At the free end of each rod in a hand-worn haptic device, a small sensor looks back along the rod at a disc on the moving slider. This part holds the sensor there. Datum: the rod's axis, with x = 0 at the housing face toward the disc and +x toward it; mm.

1. The rod is a carbon tube, 3.5 outside; its end lies at x -1.3, and it is held for good.
2. The circuit board is 8.6 x 18.6 x 0.8, front face at x -2.1, running from z -12.8 to 5.8. Its lead comes out of the tube through a 1.4 hole on the axis.
3. The sensor, 4.4 x 2.4 and 1 high, stands on the board at z -9.6 and needs a clear view.
4. A lid with sprung barbs closes the back at x -5.1 and must come off again.
5. The disc, with a 4.1 hole, ends its travel against this part at x 4.7.
6. No grip force arrives here. Make 60 a year.

With no grip to carry and details well under a millimetre, this is a resin print, built with its boss upright. The outline is 21 x 11 mm with 1 mm walls, which leaves 0.2 mm round the board.

The boss gives the tube a 3.6 mm seat, 6 mm long, and the hub behind it is solid. Its end is 5.3 mm across, wider than the disc's 4.1 mm hole, so it also serves as the travel stop.

The board rests on a ledge 0.6 mm wide. In front of the sensor I open a window of 5.8 x 3.8 mm, 0.7 mm clear all round. A 1.4 mm hole continues the tube's bore to the board.

Each long side has a shallow recess with a slot through its floor, where the lid's barbs catch. A notch at one end takes a blade to lift the lid.

The part in CadQuery (millimetres):

```python
"""Tip housing."""

import cadquery as cq

ROD_D = 3.5
BOND_L = 6
BOND_D = ROD_D + 0.1
EDGE = 0.3
TIP_L, TIP_W, TIP_T, TIP_SHORT, TIP_CORNER = 21, 11, 5.8, 7, 1.2
TIP_BOSS_D, TIP_BOSS_END_D, TIP_BOSS_L = 6.2, 5.3, 4.7
TIP_WALL, TIP_LID_T, TIP_BOARD_AT, TIP_HUB = 1, 0.7, 2.1, 3.4
TIP_RECESS = (8, 2.4, 0.35)         # in each long side: length, width, depth
LID_SLIT = 0.6
LID_BARB_L = 4
TIP_MID = TIP_SHORT - TIP_L / 2
SENSOR_AT, SENSOR_SIZE = 9.6, (4.4, 2.4, 1)  # VL53L4CD
BOARD_T = 0.8
LEAD_WAY_D = 1.4


def rounded(width, height, radius):
    return cq.Sketch().rect(width, height).vertices().fillet(radius)


def brick(x0, x1, y0, y1, z0, z1):
    return cq.Workplane("XY", origin=(x0, y0, z0)).box(x1 - x0, y1 - y0, z1 - z0, centered=False)


def tip_outline(x, inset=0):
    outline = rounded(TIP_W - 2 * inset, TIP_L - 2 * inset, max(TIP_CORNER - inset, 0.4))
    return cq.Workplane("YZ", origin=(x, 0, TIP_MID)).placeSketch(outline)


inside, mouth = TIP_W / 2 - TIP_WALL, TIP_LID_T - TIP_T
tip = (
    tip_outline(0).extrude(TIP_LID_T - TIP_T)
    .faces(">X").edges().chamfer(0.5)
    .cut(tip_outline(-TIP_BOARD_AT, TIP_WALL).extrude(-TIP_T))
    .cut(tip_outline(-TIP_WALL, TIP_WALL + 0.6).extrude(-TIP_T))  # leaves the board's ledge
    .union(brick(-TIP_BOARD_AT, -TIP_WALL, -inside, inside, -TIP_HUB, TIP_SHORT - TIP_WALL))  # solid round the boss
)

# a recess in each long side; the lid's barbs catch in windows in its floor
catch, (long, wide, deep) = mouth + LID_SLIT + 0.05, TIP_RECESS
for s in (1, -1):
    tip = tip.cut(
        cq.Workplane("XZ", origin=(catch + wide / 2, s * TIP_W / 2, TIP_MID))
        .placeSketch(rounded(wide, long, 0.5))
        .extrude(s * deep)
    )
tip = tip.cut(brick(catch, -TIP_BOARD_AT - BOARD_T, -TIP_W, TIP_W, TIP_MID - LID_BARB_L / 2 - EDGE, TIP_MID + LID_BARB_L / 2 + EDGE))
tip = tip.cut(brick(mouth, mouth + 0.5, -1.5, 1.5, TIP_SHORT - TIP_WALL, TIP_SHORT))  # a notch to lift the lid by

boss = (
    cq.Workplane("XY")
    .polyline([(0, 0), (TIP_BOSS_L, 0), (TIP_BOSS_L, TIP_BOSS_END_D / 2), (TIP_BOSS_L - 1.8, TIP_BOSS_D / 2), (0, TIP_BOSS_D / 2)])
    .close()
    .revolve(360, (0, 0, 0), (1, 0, 0))
)
# the rod's bore with its lead-in, and the way for the leads behind it
bore = (
    cq.Workplane("XY")
    .polyline([
        (-TIP_BOARD_AT, 0),
        (-TIP_BOARD_AT, LEAD_WAY_D / 2),
        (TIP_BOSS_L - BOND_L, LEAD_WAY_D / 2),
        (TIP_BOSS_L - BOND_L, BOND_D / 2),
        (TIP_BOSS_L - EDGE, BOND_D / 2),
        (TIP_BOSS_L, BOND_D / 2 + EDGE),
        (TIP_BOSS_L, 0),
    ])
    .close()
    .revolve(360, (0, 0, 0), (1, 0, 0))
)
tip = tip.union(boss).cut(bore)

# the sensor's window
window = (
    cq.Workplane("YZ", origin=(0, 0, -SENSOR_AT))
    .placeSketch(rounded(SENSOR_SIZE[0] + 1.4, SENSOR_SIZE[1] + 1.4, 0.6))
    .extrude(-TIP_WALL)
)

result = tip.cut(window)
```
